A robot's lower arm is balanced by three nested springs that push a piston away from a lid, and this can holds them and rocks between two brackets 328 mm apart; 300 a year, among dust and splashes. From the rocking axis (x = 0, forward along the can), the lid sits at x = 280 with a 262 mm register and twelve M10 on a 283 circle, the largest spring is 250 across, and the 254 mm piston's front face travels from x = −199 to 42, with its body 14 mm behind that and a 36 mm nut and rod end up to 35 behind. The springs pull the can forward with up to 18 kN, shared by two sealed needle bearings, 62 outside and 22 wide, whose inner rings can shift 1 mm inward; before fitting, the piston rests on the can's floor with about 8 kN and has to be pushed off it.

The can is a deep round pot with side bosses, which a cored sand casting in ductile iron gives in one piece. Its wall is 13 mm. The pull is only 18,000 / 11,900 mm² = 1.5 MPa there, so strength doesn't set it.

The wall grows inward to 21 mm in two places. At the mouth it gives the M10 threads metal on both sides. Round the rocking axis it backs the bearing sockets, which are bored for the 62 mm rings and stay blind, with 5.5 mm left towards the springs. Behind each ring the socket runs on by 1.5 mm, for the inner ring's shift. The bosses end 160 mm from the can's centre line, about 4 short of the brackets.

The floor has a 70 mm port that the nut and rod end enter at the end of the stroke. Round it are four M6 threads for a cover, and two M10 for jacking screws that push the piston off the floor.

The part in build123d (millimetres):

```python
"""Balancer can."""

import functools
import math
from collections import namedtuple
from build123d import *

DRAFT, STOCK, LEAD_IN, EDGE_BREAK = 1.5, 3, 0.8, 0.4
SNUG = 0.014
PITCH = {3: 0.5, 4: 0.7, 5: 0.8, 6: 1, 8: 1.25, 10: 1.5, 12: 1.75, 16: 2, 20: 2.5}
MILL_POINT = 140
Ring = namedtuple("Ring", "d D w")  # a bearing, seal or nut: bore, outside, width
TRUNNION_BEARING = Ring(40, 62, 22)
CAN_FLOAT = 1
CAN_R, CAN_WALL, CAN_BORE, CAN_REAR, CAN_MOUTH, CAN_PCD, CAN_PORT = 152, 13, 262, -238, 280, 283, 70
CAN_PAD = 160
PORT_PCD = 92


def facing(normal, across):
    return lambda x, y, z: Location(Plane((x, y, z), across, normal))


left, right = facing((0, 1, 0), (1, 0, 0)), facing((0, -1, 0), (1, 0, 0))
front, rear = facing((1, 0, 0), (0, 1, 0)), facing((-1, 0, 0), (0, -1, 0))
HERE = Location()


def up(z):
    return Pos(0, 0, z)


def polar(r, degrees):
    return r * math.cos(math.radians(degrees)), r * math.sin(math.radians(degrees))


def circle(at, pcd, count, start=None):
    """Places on a bolt circle; count may be a list of angles."""
    angles = [(180 / count if start is None else start) + 360 * k / count for k in range(count)] if isinstance(count, int) else count
    return [at * Pos(*polar(pcd / 2, a)) for a in angles]


def oblong(u0, u1, v0, v1, r):
    return [(u0, v0, r), (u1, v0, r), (u1, v1, r), (u0, v1, r)]


def window(wide, high, r, u=0, v=0):
    return oblong(u - wide / 2, u + wide / 2, v - high / 2, v + high / 2, r)


SLOPE = math.tan(math.radians(DRAFT))
ACROSS = {"Z": lambda u, v, w: Vector(u, v, w), "Y": lambda u, v, w: Vector(u, w, v), "X": lambda u, v, w: Vector(w, u, v)}


def outline(points, place, eased=False):
    """A closed wire of lines and corner radii; place turns (u, v) into a point. Eased corners are cubic, for lofts."""
    spots, bends = [Vector(*p[:2]) for p in points], []
    for k, here in enumerate(spots):
        a, b = (spots[k - 1] - here).normalized(), (spots[(k + 1) % len(spots)] - here).normalized()
        r, half = points[k][2] if len(points[k]) > 2 else 0, math.radians(a.get_angle(b)) / 2
        reach = r / math.tan(half) if r else 0
        middle = here + (a + b).normalized() * (r / math.sin(half) - r) if r else None
        bends.append([q and place(q.X, q.Y) for q in (here + a * reach, middle, here + b * reach)])
    edges = []
    for (start, middle, end), following in zip(bends, bends[1:] + bends[:1]):
        if middle and eased:
            rise, lead = (middle - (start + end) / 2) * 4 / 3, (end - start) * 0.24
            edges.append(Edge.make_bezier(start, start + lead + rise, end - lead + rise, end))
        elif middle:
            edges.append(Edge.make_three_point_arc(start, middle, end))
        edges += [Edge.make_line(end, following[0])] if (end - following[0]).length > 1e-6 else []
    return Wire(edges)


def prism(points, w0, w1, axis="Y", edge=0):
    """An outline drawn straight along an axis, its end edges rounded."""
    way = ACROSS[axis](0, 0, 1)
    solid = Solid.extrude(Face(outline(points, lambda u, v: ACROSS[axis](u, v, w0))), way * (w1 - w0))
    return solid.fillet(edge, [e for f in solid.faces().filter_by(Axis((0, 0, 0), way)) for e in f.edges()]) if edge else solid


def spun(points, at=HERE):
    """An outline (radius, height, corner radius) turned about the z of a place."""
    return at * Solid.revolve(Face(outline(points, lambda r, z: Vector(r, 0, z))), 360, Axis.Z)


def rod(at, d, z0, z1):
    return at * up(z0) * Solid.make_cylinder(d / 2, z1 - z0)


def boss(at, r, z0, z1, parting, edge=3):
    """A round boss along the z of a place, with draft away from the parting."""
    waist = [(r, parting)] if z0 < parting < z1 else []
    parting = min(max(parting, z0), z1)
    return spun([(0, z0), (r - SLOPE * (parting - z0), z0, edge * (parting > z0)), *waist, (r - SLOPE * (z1 - parting), z1, edge * (parting < z1)), (0, z1)], at)


Cut = namedtuple("Cut", "kind at d depth other lead", defaults=(0, 0, 0))


def spot(at, d, cored=0, over=STOCK + 2):
    """A round machined face."""
    return [Cut("spot", a, d, over, cored) for a in (at if isinstance(at, list) else [at])]


def bore(at, d, depth, cored=None, lead=LEAD_IN):
    return [Cut("bore", at, d, depth, d - 2 * STOCK if cored is None else cored, lead)]


def tapped(places, d, depth, pitch=None):
    return [Cut("tap", at, d, depth, pitch or PITCH[d]) for at in places]


def pilot(cut):
    """Diameter and full depth of the drilling under a thread or a reamed hole."""
    return (round((cut.d - cut.other) * 10 + 0.01) / 10, cut.depth + 2 * cut.other) if cut.kind == "tap" else (round(20 * (cut.d - 0.2)) / 20, cut.depth + 0.52)


def removed(cut):
    r, point = cut.d / 2, 1 / math.tan(math.radians(cut.other if cut.kind in ("drill", "ream") else MILL_POINT) / 2)
    if cut.kind == "flat":
        return cut.at * prism(window(cut.d, cut.other, cut.lead), 0, cut.depth, "Z")
    if cut.kind == "tenon":
        return cut.at * (prism(window(cut.d + 30, cut.other + 30, 0), -cut.depth, 2, "Z") - prism(window(cut.d, cut.other, cut.lead), -cut.depth, 2, "Z"))
    if cut.kind == "spot":
        return rod(cut.at, cut.d, 0, cut.depth)
    if cut.kind == "spigot":
        return spun([(r, -cut.depth), (cut.other / 2, -cut.depth), (cut.other / 2, 1), (r - cut.lead - 1, 1), (r, -cut.lead)], cut.at)
    mouth = [(r + cut.lead + 0.2, 0.2), (r, -cut.lead)] if cut.lead else [(r, 0.2)]
    floor = [(0, -cut.depth - r * point * (cut.kind == "drill"))]
    if cut.kind in ("tap", "ream"):
        d, depth = pilot(cut)
        floor = [(d / 2, -cut.depth), (d / 2, -depth), (0, -depth - d / 2 * point)]
    return spun([(0, 0.2), *mouth, (r, -cut.depth), *floor], cut.at)


def rim_wires(part, cut):
    """The outlines of the faces that a rim runs round."""
    plane = Plane(cut.at)
    middles = [(face, plane.to_local_coords(face.center())) for face in part.faces().filter_by(plane)]
    return [face.outer_wire() for face, middle in middles if abs(middle.Z) < 0.01 and middle.length < cut.d / 2]


def machine(cuts):
    """Takes the features out of the part that is being built: faces first, then bores, then holes."""
    for cut in (c for c in cuts if c.kind in ("flat", "tenon")):
        add(removed(cut), mode=Mode.SUBTRACT)
    for kinds in (("spot", "spigot"), ("bore", "sink"), ("drill", "ream", "tap")):
        if tools := [removed(c) for c in cuts if c.kind in kinds]:
            add(tools, mode=Mode.SUBTRACT)


def cored(shell, rooms):
    with BuildPart() as casting:
        add(shell)
        add(rooms, mode=Mode.SUBTRACT)
    return casting.part


CAN_AXIS = front(0, 0, 0)
CAN_SOCKETS = [side(0, 0, 0) * up(CAN_PAD) for side in (left, right)]
CAN_PORT_FACE = rear(CAN_REAR - 4, 0, 0)


@functools.cache
def balancer_can_shell():
    skin = [(0, CAN_REAR - 4), (56, CAN_REAR - 4), (60, CAN_REAR), (CAN_R, CAN_REAR + 6, 36), (CAN_R, CAN_MOUTH + STOCK), (0, CAN_MOUTH + STOCK)]
    with BuildPart() as shell:
        add(spun(skin, CAN_AXIS))
        add([boss(at, 46, -24, STOCK, -24, 2) for at in CAN_SOCKETS])
    return shell.part


@functools.cache
def balancer_can_rooms():
    r = CAN_R - CAN_WALL
    inside = [(0, CAN_REAR - 10), (CAN_PORT / 2, CAN_REAR - 10), (CAN_PORT / 2, CAN_REAR + 14), (r, CAN_REAR + 16, 26), (r, -60, 20), (CAN_BORE / 2, -36, 20), (CAN_BORE / 2, 36, 20), (r, 60, 20)]
    inside += [(r, CAN_MOUTH - 60, 20), (CAN_BORE / 2 - STOCK, CAN_MOUTH - 36, 10), (CAN_BORE / 2 - STOCK, CAN_MOUTH + 5), (0, CAN_MOUTH + 5)]
    return [spun(inside, CAN_AXIS)]


def balancer_can_cuts():
    mouth = CAN_AXIS * up(CAN_MOUTH)
    cuts = spot(mouth, 2 * CAN_R + 8, CAN_BORE - 2 * STOCK) + bore(mouth, CAN_BORE, 46) + tapped(circle(mouth, CAN_PCD, 12), 10, 23)
    cuts += [c for at in CAN_SOCKETS for c in spot(at, 96) + bore(at, TRUNNION_BEARING.D - SNUG, TRUNNION_BEARING.w, 0) + bore(at, TRUNNION_BEARING.D - 6, TRUNNION_BEARING.w + CAN_FLOAT + 0.5, 0, 0)]
    return cuts + tapped(circle(CAN_PORT_FACE, PORT_PCD, 4), 6, 20) + tapped(circle(CAN_PORT_FACE, PORT_PCD, 2), 10, 22)  # two jacking screws push the piston off the floor


blank = cored(balancer_can_shell(), balancer_can_rooms())
cuts = balancer_can_cuts()

with BuildPart() as piece:
    add(blank)
    machine(cuts)
    if edges := [edge for cut in cuts if cut.kind == "rim" for wire in rim_wires(piece.part, cut) for edge in wire.edges()]:
        chamfer(edges, EDGE_BREAK)

result = piece.part
```
